In a 230 V motor this part insulates one side of a coil from its steel tooth and from the next coil, and there are two on each of twelve teeth, 480,000 a year. With distances from the motor's axis, the tooth is 50.8 mm long with a shank 5 mm wide from 17.8 to 27 mm; inward it widens at 45° to 7 mm at 16.8, outward a flat yoke face stands square to the shank at 27, and the coil's room ends at a plane 15° from the tooth's centreline, where the neighbour's begins. The coil is machine-wound after this part is in place, builds up 2.5 mm beside the shank and may reach 150 °C; the surface path from wire to steel must be at least 2.4 mm.

The coil needs cover on four sides, but the winder must get in first. One strip of 0.2 mm PPSU film does both: it is die-cut flat and folded hot to lie on the shoe, the shank and the yoke, and its last leg is a flap that stays open during winding and closes over the finished coil.

PPSU keeps its fold at 150 °C. The strip is 55.8 mm long, so it stands 2.5 mm past the steel at each end, and the path over its edge is 2.7 mm.

The closed flap lies 0.05 mm short of the 15° plane. Neighbouring flaps then have 0.1 mm between them, and two films, 0.4 mm in all, part the coils. The bends have a 0.5 mm radius on the path to suit the slot's corners.

The part in build123d (millimetres):

```python
"""Slot liner. The flap springs open on the winder, and is closed over the finished coil."""

import math
from build123d import *

teeth = 12
stack_l = 50.8
tooth_angle = 360 / teeth
shank_w = 5
yoke_at = 27
shoe_root = 17.8
slot_r = 0.5
liner_t, liner_shoe_leg, liner_flap_end, liner_gap, liner_out = 0.2, 2, 16.4, 0.1, 2.5
liner_l = stack_l + 2 * liner_out


def polar(radius, angle):
    return radius * math.cos(math.radians(angle)), radius * math.sin(math.radians(angle))


flap_y = [x * math.tan(math.radians(tooth_angle / 2)) - liner_gap / 2 / math.cos(math.radians(tooth_angle / 2)) for x in (yoke_at, liner_flap_end)]
liner_path = [(shoe_root + polar(liner_shoe_leg, 135)[0], shank_w / 2 + polar(liner_shoe_leg, 135)[1]), (shoe_root, shank_w / 2), (yoke_at, shank_w / 2),
              (yoke_at, flap_y[0]), (liner_flap_end, flap_y[1])]  # its outer face

with BuildPart() as liner:
    with BuildSketch():
        with BuildLine():
            FilletPolyline(*liner_path, radius=slot_r)
            offset(amount=liner_t, side=Side.LEFT)
        make_face()
    extrude(amount=liner_l / 2, both=True)

result = liner.part
```
